Most devices in a machine's control cabinet are wired on this panel outside, then fitted together. Positions count from its centre, seen from the front, in mm.

- M6 spacers: (±250, ±370).
- Main switch on the cabinet's back wall, body 54 x 70, reaching forward through the panel at (−235, 80).
- M4 screws: inverter x 160, y 190.5 and 389.5; controller x 0, y 218 and 392; transformer x −160, y 248 and 362.
- M4, rails: x −170 and 190 at y 80, −220 and −360; x −245 and 45 at y −75.
- M4, ducts: x −140 and 160 at y 0, −150 and −300; x 245 at y 0 and −300.
- M3 posts: x 86 and 194, y −107 and −39.
- M5 earth stud: (−230, −360).
- Cabinet: 626 x 866 inside, opening 560 x 800.
- Devices weigh 15 kg; 40 a year.

Nobody can hold a nut behind the panel once it is fitted, so the devices' screws need threads in the panel itself. That sets the thickness: 4 mm gives an M4 thread one diameter of engagement, enough for devices that together weigh 15 kg.

Galvanised sheet stays unpainted, so the panel bonds to the earth stud through bare metal and needs no masking.

A 64 x 80 mm window leaves 5 mm round the main switch. The switch can stay on the cabinet's wall when the panel comes out.

The outline is 554 x 794 mm with 6 mm corners, which gives 3 mm on every side in the opening. The opening's full 560 x 800 mm leaves no clearance, and a slant doesn't cure that: tilted to free two edges, a panel of that size still fills the opening between the other two. The smaller outline still leaves 5 mm from the outermost screws, at y = 392, to the edge. The controller's foot reaches y = 398, 1 mm past the edge, so 2 mm is left to the opening there.

Outline and window are cut from sheet; 22 M4 and four M3 holes are then drilled and tapped.

The model, in CadQuery:

```python
"""Mounting panel."""

import cadquery as cq

CLEAR = {3: 3.4, 4: 4.5, 5: 5.5, 6: 6.6, 8: 9, 10: 11, 12: 13.5, 16: 17.5, 20: 22}
CAB_H = 870
CAB_Y = 650
CAB_Z = 700
ISOLATOR, ISOLATOR_AT, ISOLATOR_PLAY = (54, 70, 70), (415, 1215), 5  # in the back wall, through a window of the panel
PANEL, PANEL_BOLTS = (554, 794, 4), (500, 740)  # 3 mm clear of the cabinet's opening on every side
DIN_L, DIN_Y, DIN_Z, DIN_END = 400, 660, (1215, 915, 775, 1060), 20  # EN 60715 top-hat rail 35 x 7.5
SHORT_DIN_L, SHORT_DIN_Y = 330, 550  # the fourth rail
DUCT_Z = (1135, 985, 835)
DUCT_SCREWS = 300
UPRIGHT_DUCT = (895, 985)
INVERTER, INVERTER_AT = (105, 185, 140), (810, 1425)
CONTROLLER, CONTROLLER_AT = (130, 160, 130), (650, 1440)
TRANSFORMER, TRANSFORMER_AT = (90, 100, 90), (490, 1440)
BOARD_AT = (790, 1062)
BOARD_HOLES = (108, 68)


def grid(across, along):
    return [(sx * across / 2, sy * along / 2) for sx in (-1, 1) for sy in (-1, 1)]


def unit_screws(size, centre=(0, 0)):
    return [(centre[0], centre[1] + s * (size[1] / 2 + 7)) for s in (-1, 1)]


CAB_MID = CAB_Z + CAB_H / 2
ISOLATOR_HOLE = (ISOLATOR_AT[0] - CAB_Y, ISOLATOR_AT[1] - CAB_MID)

UNIT_SCREWS = [p for size, centre in ((INVERTER, INVERTER_AT), (CONTROLLER, CONTROLLER_AT), (TRANSFORMER, TRANSFORMER_AT)) for p in unit_screws(size, centre)]
RAILS = [*[(DIN_Y, z, DIN_L) for z in DIN_Z[:3]], (SHORT_DIN_Y, DIN_Z[3], SHORT_DIN_L)]
RAIL_SCREWS = [(y + s * (length / 2 - DIN_END), z) for y, z, length in RAILS for s in (-1, 1)]
DUCT_FIXINGS = [(DIN_Y + s * DUCT_SCREWS / 2, z) for z in DUCT_Z for s in (-1, 1)]
DUCT_FIXINGS += [(UPRIGHT_DUCT[0], UPRIGHT_DUCT[1] + s * DUCT_SCREWS / 2) for s in (-1, 1)]
PANEL_SCREWS = UNIT_SCREWS + RAIL_SCREWS + DUCT_FIXINGS
BOARD_POSTS = [(BOARD_AT[0] + y, BOARD_AT[1] + z) for y, z in grid(*BOARD_HOLES)]
EARTH_AT = (420, 775)


def local(points):
    return [(y - CAB_Y, z - CAB_MID) for y, z in points]


window = (
    cq.Workplane("XY")
    .center(*ISOLATOR_HOLE)
    .rect(ISOLATOR[0] + 2 * ISOLATOR_PLAY, ISOLATOR[1] + 2 * ISOLATOR_PLAY)
    .extrude(PANEL[2])
    .edges("|Z")
    .fillet(4)
)

panel = (
    cq.Workplane("XY")
    .rect(*PANEL[:2])
    .extrude(PANEL[2])
    .edges("|Z")
    .fillet(6)
    .cut(window)
    .faces(">Z")
    .workplane(origin=(0, 0, 0))
    .pushPoints(grid(*PANEL_BOLTS))
    .hole(CLEAR[6])
    .pushPoints(local(PANEL_SCREWS))
    .hole(4)
    .pushPoints(local(BOARD_POSTS))
    .hole(3)
    .pushPoints(local([EARTH_AT]))
    .hole(CLEAR[5])
)

result = panel
```
